Behind the 4 mm wear-steel lip of a combat robot's scoop, a stiffener must run across the robot and carry the lip's load into the arm. The lip is 652 mm wide and reaches 82 mm down the slope from its seam with the scoop; two 50 mm square legs, centred 168 mm either side of the middle, end at that seam, as do three 3 mm ribs at the middle and at ±265 mm. A throw puts 5.5 kN on the middle of the lip, or up to 12 kN if the lip is held fast, and its front edge must stay thin enough to slide under opponents; one stiffener is needed a year.

The clear span between the legs is 286 mm. Treated as built in at both legs, the bar sees 5.5 kN × 286 / 8 = 197 N m. A 25 x 25 x 1.5 mm box tube has about 0.97 cm³, so the stress is 200 MPa, well under the 355 MPa yield of S355 and without counting the lip's own stiffness. With the lip held fast, 12 kN would take the bar alone to 440 MPa, so it then relies on the lip, which is welded to it, to share the load.

Square tube lies flat on the back of the lip and gives the legs and ribs a flat face to butt on. It covers the first 25 mm below the seam and leaves 57 mm of bare lip in front, so the edge stays thin.

The bar is sawn to 602 mm. It passes the outer ribs and stops 25 mm short of each end of the lip, which leaves room to weld round its ends. A full throw on one outer corner also leans on the scoop and ribs, and remains to be tested.

CAD program (CadQuery, mm):

```python
"""Lip bar, along X from its left end, on its own centre line; the lip lies on its +Z side."""

import cadquery as cq

LIP_Y = 326
TUBE, TUBE_WALL, TUBE_CORNER = 25, 1.5, 3
size = TUBE
wall = TUBE_WALL
corner = TUBE_CORNER
length = 2 * (LIP_Y - TUBE)

bore = (
    cq.Workplane("YZ")
    .rect(size - 2 * wall, size - 2 * wall)
    .extrude(length)
    .edges("|X")
    .fillet(corner - wall)
)

tube = (
    cq.Workplane("YZ")
    .rect(size, size)
    .extrude(length)
    .edges("|X")
    .fillet(corner)
    .cut(bore)
)

result = tube
```
